Job: hold the lower part of the robot's formed chest shell to the frame, and keep its shape. One per robot, 100 a year.

Datum: x from the drive axle, y from the middle, heights from the top of the aluminium waist plate.

- The plate reaches forward to x = 65 and has M4 nuts at (48, ±40), reached from above.
- The chest's inner face runs round from (95, ±106) to its nose at (210, 0), by a supplied curve.
- Frame posts, 20 mm square, stand at x = 65 to 85 with inner faces at y = ±90.
- Square tubes cross at x = 15 to 35, from 4 mm above the plate.

A guest may push or pull the chest with 100 N. The shell is 3 mm ABS.

The rib lies flat on the plate and touches the shell only along its edge, so I rout it from 6 mm ABS sheet. ABS bonds well to the ABS shell, with 0.1 mm left for the adhesive.

Ahead of x = 96 it follows the chest's curve as a bow, 35 mm deep at the nose and open in the middle. Two arms run back between the posts. Their outer edges are at y = ±87, 3 mm clear of them.

Each arm ends in a toe that turns inward to its screw, with a 4.5 mm hole. The toe's rear edge is at x = 38, 3 mm ahead of the crossing tubes, because the 6 mm sheet stands higher than their undersides.

Half of the 100 N bends an arm, 36.5 mm to the side of its screw, by 50 × 36.5 = 1,825 N mm. On 441 mm³ that is 4.1 MPa, which ABS carries easily.

CAD program (CadQuery, mm):

```python
"""Waist rib."""

import cadquery as cq

SIDES = (-1, 1)  # right, left


def pairs(points):
    """These points on the right side, then on the left."""
    return [(x, s * y) for s in SIDES for x, y in points]


WALL = 3  # formed ABS shells
GLUE = 0.1  # bond line
CHEST_X = 95
CHEST = [(660, 221, 34, 14, 109), (730, 214, 29, 14, 109), (810, 214, 28, 14, 109), (890, 208, 27, 14, 109), (950, 201, 26, 16, 109),
         (996, 172, 22, 24, 109), (1015, 127, 8, 30, 107), (1021, 70, 2, 30, 98)]
UP = (0, 0, 1)
CLEAR = {3: 3.4, 4: 4.5, 5: 5.5, 6: 6.6}  # ISO 273 medium
WAIST_Z = 780
WAIST_RIB_SCREW = (48, 40)
RIB_T, RIB_Y, RIB_ARM = 6, 87, 21


def along(points, t):
    """The uniform cubic B-spline of these control points at t, from 0 to 1; it runs from the first point to the last."""
    beyond = lambda end, near: tuple(2 * a - b for a, b in zip(end, near))
    net = [beyond(*points[:2]), *points, beyond(points[-1], points[-2])]
    k = min(int(t * (len(net) - 3)), len(net) - 4)
    f = t * (len(net) - 3) - k
    weights = ((1 - f) ** 3, 3 * f**3 - 6 * f * f + 4, 1 + 3 * f * (1 + f - f * f), f**3)
    return tuple(sum(w * p[i] for w, p in zip(weights, net[k:])) / 6 for i in range(3))


def faired(cage, inset, density=4):
    """A smooth solid lofted inside a cage of rows, each running anticlockwise about the loft's way; inset: so far inside that skin."""
    nv, nu, step, wires = (len(cage) - 1) * density, (len(cage[0]) - 1) * density, 1e-4, []
    for i in range(nv + 1):
        row, ahead = ([along(column, i / nv + e) for column in zip(*cage)] for e in (0, step))
        points, outline = [], []
        for j in range(nu + 1):
            p, pu, pv = (cq.Vector(along(r, j / nu + e)) for r, e in ((row, 0), (row, step), (ahead, 0)))
            points.append(p - ((pu - p) / step).cross((pv - p) / step).normalized() * inset)
            outline.append(p)
        if i in (0, nv):  # the two ends stay flat
            flat = (outline[nu // 3] - outline[0]).cross(outline[2 * nu // 3] - outline[0]).normalized()
            level = (points[nu // 2] - outline[0]).dot(flat)
            points = [p - flat * ((p - outline[0]).dot(flat) - level) for p in points]
        edge = cq.Edge.makeSpline(points, parameters=list(range(nu + 1)))
        wires.append(cq.Wire.assembleEdges([edge, cq.Edge.makeLine(points[-1], points[0])]))
    return cq.Solid.makeLoft(wires)


def both_sides(half, z):
    """A level row from its left half, anticlockwise seen from above."""
    return [(x, y, z) for x, y in half] + [(x, -y, z) for x, y in half[::-1]]


def chest(inset=0.0):
    cage = []
    for z, nose, sag, corner, width in CHEST:
        wall = [(x, width + crown - (x - CHEST_X) / 40) for x, crown in ((min(CHEST_X, nose - sag - corner) - 25, 0.4), (nose - sag - corner, 0.8), (nose - sag, 0.5))]
        cage.append(both_sides([*wall, (nose - 0.7 * sag, width - 20), (nose - 0.3 * sag, 0.6 * width), (nose, 0.22 * width)], z))
    return faired([[(x, -y, z) for x, y, z in row] for row in cage], inset)


def level(solid, z):
    """The solid's outline at height z, laid on the floor."""
    section = solid.intersect(cq.Face.makePlane(3000, 3000, cq.Vector(0, 0, z), cq.Vector(*UP)))
    return max(section.Faces(), key=lambda f: f.Area()).translate(cq.Vector(0, 0, -z))


z = WAIST_Z
screw = WAIST_RIB_SCREW

front = cq.Solid.makeBox(400 - (CHEST_X + 1), 400, 20, cq.Vector(CHEST_X + 1, -200, -10))
outline = level(chest(WALL + GLUE), z + RIB_T).intersect(front).Faces()[0]
toe = RIB_Y - screw[1] + 10

arms = (
    cq.Workplane("XY")
    .box(CHEST_X - screw[0] + 20, 2 * RIB_Y, RIB_T, centered=(False, True, False))
    .translate((screw[0] - 10, 0, 0))
)
opening = (
    cq.Workplane("XY")
    .rect(2 * (outline.BoundingBox().xmax - 35), 2 * (RIB_Y - RIB_ARM))
    .extrude(RIB_T)
    .edges("|Z")
    .fillet(15)
)
toes = cq.Workplane("XY").pushPoints(pairs([(screw[0], RIB_Y - toe / 2)])).rect(20, toe).extrude(RIB_T)
holes = cq.Workplane("XY").pushPoints(pairs([screw])).circle(CLEAR[4] / 2).extrude(RIB_T)

corners = ((CHEST_X + 1, RIB_Y), (screw[0] + 10, RIB_Y - RIB_ARM))
rib = (
    cq.Workplane(obj=cq.Solid.extrudeLinear(outline, cq.Vector(0, 0, RIB_T)))
    .union(arms)
    .cut(opening)
    .union(toes)
    .edges("|Z")
    .filter(lambda e: any(abs(e.Center().x - x) + abs(abs(e.Center().y) - y) < 1e-3 for x, y in corners))
    .fillet(4)
    .cut(holes)
)

result = rib
```
